- When a roof crawler's tail dips, this part lands on the next crest of the sheet and slides over it, so that the hose fittings never touch.
- Datum: midway between the axles; x forward, y left, z up, in mm. The level roof is at z −63.7.
- It hangs under a flat bracket at z 9, which ends at x −223. M4 nuts sit in the bracket at x −186, y 17 and −35.
- To enclose: two elbows of 7 mm radius at (−167, 0) and (−209, −18), down to z −6. From each, a 9 mm hose runs forward at z −1.
- M3 screw heads, 1.7 high, hang from the bracket at (−159.5, ±13) and (−182, 0).
- Landings of up to 190 N, estimated, with sliding on painted or rusty steel.
- Rain and spilt liquid must run out.
- A wearing part: 20 a year, plus spares.

The fittings need a shield that also slides, so I make a trough round them. PA12 slides on sheet steel without scoring it as a metal skid would. Printing forms the trough and its ears in one piece.

The sole is at z −11.5 and 4 mm thick, for wear. That leaves 1.5 mm under the elbows. The side walls are 2.5 mm thick and 42 mm apart outside. They bear on the bracket along their top edges, so a landing goes into the bracket as pressure. The two M4 screws hold the skid up and take its drag.

The heel has a 10 mm radius and the toe a bevel, so that neither catches on a crest in either direction. Towards the front the walls slope down, which clears the screw head at y 13. The ears are 4 mm thick. Water leaves through the open front and a 6 mm hole in the heel.

The model, in FreeCAD:

```python
"""Tail skid, drawn from the brief's datum. A trough under both elbows and their hoses; its walls bear on the bracket, and it drains through its heel."""

import math

import FreeCAD as App
import Part
from FreeCAD import Vector

CLEAR = {2: 2.4, 3: 3.4, 4: 4.5, 5: 5.5, 8: 8.4}  # clearance holes
WALL = 2.5  # printed shells
RIGHT, LEFT = -1, 1
SIDES = (RIGHT, LEFT)
SHELF_Z = 12
SHELF_T = 3
SHELF_END_X = -223
PORT_SPAN = 18
PUMP_Y = -PORT_SPAN / 2
SKID_X, SKID_W, SKID_SOLE_Z, SKID_T, SKID_HEEL_R, SKID_EDGE_R = (SHELF_END_X, -152), 42, -11.5, 4, 10, 2
SKID_SHOULDER_X, SKID_EAR_X, SKID_EAR_W, SKID_EARS, SKID_DRAIN_D = -170, -186, 12, 52, 6
SKID_SCREWS = [(SKID_EAR_X, PUMP_Y + s * SKID_EARS / 2) for s in SIDES]


def rod(d, start, end):
    """A round bar from point to point."""
    way = end - start
    return Part.makeCylinder(d / 2, way.Length, start, way)


def skid_outline(wall, y):
    """The skid from the side at y, less wall on its sole and heel."""
    (rear, front), top, sole = SKID_X, SHELF_Z - SHELF_T, SKID_SOLE_Z + wall
    r = SKID_HEEL_R - wall
    bend = r * (1 - math.cos(math.pi / 4))
    heel_top = Vector(rear + wall, y, sole + r)
    heel_mid = Vector(rear + wall + bend, y, sole + bend)
    heel_end = Vector(rear + wall + r, y, sole)
    toe, toe_top, rear_top = Vector(front, y, sole), Vector(front, y, top), Vector(rear + wall, y, top)
    return Part.Face(Part.Wire([
        Part.LineSegment(rear_top, heel_top).toShape(),
        Part.Arc(heel_top, heel_mid, heel_end).toShape(),
        Part.LineSegment(heel_end, toe).toShape(),
        Part.LineSegment(toe, toe_top).toShape(),
        Part.LineSegment(toe_top, rear_top).toShape(),
    ]))


def side_cutter(*points):
    """A prism across the whole skid from its (x, z) corners."""
    corners = [Vector(x, -SKID_W, z) for x, z in points]
    return Part.Face(Part.makePolygon(corners + corners[:1])).extrude(Vector(0, 2 * SKID_W, 0))


(rear, front), top, floor = SKID_X, SHELF_Z - SHELF_T, SKID_SOLE_Z + SKID_T

skid = skid_outline(0, PUMP_Y - SKID_W / 2).extrude(Vector(0, SKID_W, 0))
edges = [e for e in skid.Edges if e.CenterOfMass.z < top - 1 and e.CenterOfMass.x < front - 1 and abs(e.CenterOfMass.y - PUMP_Y) > 1]
skid = skid.makeFillet(SKID_EDGE_R, edges)
inside_w = SKID_W - 2 * WALL
skid = skid.cut(skid_outline(SKID_T, PUMP_Y - inside_w / 2).extrude(Vector(0, inside_w, 0)))

# its walls fall away under the M3 screw head at y 13, and its toe is bevelled
skid = skid.cut(side_cutter((SKID_SHOULDER_X, top), (front, floor + WALL), (front, top)))
skid = skid.cut(side_cutter((front - 2 * SKID_T, SKID_SOLE_Z), (front, SKID_SOLE_Z), (front, SKID_SOLE_Z + WALL)))

# ears, rooted in the walls
ear_x, ear_z = SKID_EAR_X - SKID_EAR_W / 2, top - SKID_T
ears = Part.makeBox(SKID_EAR_W, SKID_EARS, SKID_T, Vector(ear_x, PUMP_Y - SKID_EARS / 2, ear_z))
ears = ears.multiFuse([Part.makeCylinder(SKID_EAR_W / 2, SKID_T, Vector(x, y, ear_z)) for x, y in SKID_SCREWS])
gap = SKID_W - WALL
ears = ears.cut(Part.makeBox(SKID_EAR_W, gap, SKID_T, Vector(ear_x, PUMP_Y - gap / 2, ear_z)))
for x, y in SKID_SCREWS:
    ears = ears.cut(Part.makeCylinder(CLEAR[4] / 2, SKID_T, Vector(x, y, ear_z)))
skid = skid.fuse(ears)

skid = skid.cut(rod(SKID_DRAIN_D, Vector(rear, 0, floor + SKID_T), Vector(rear + SKID_HEEL_R, 0, floor + SKID_T)))

result = skid.removeSplitter()
Part.show(result)
```
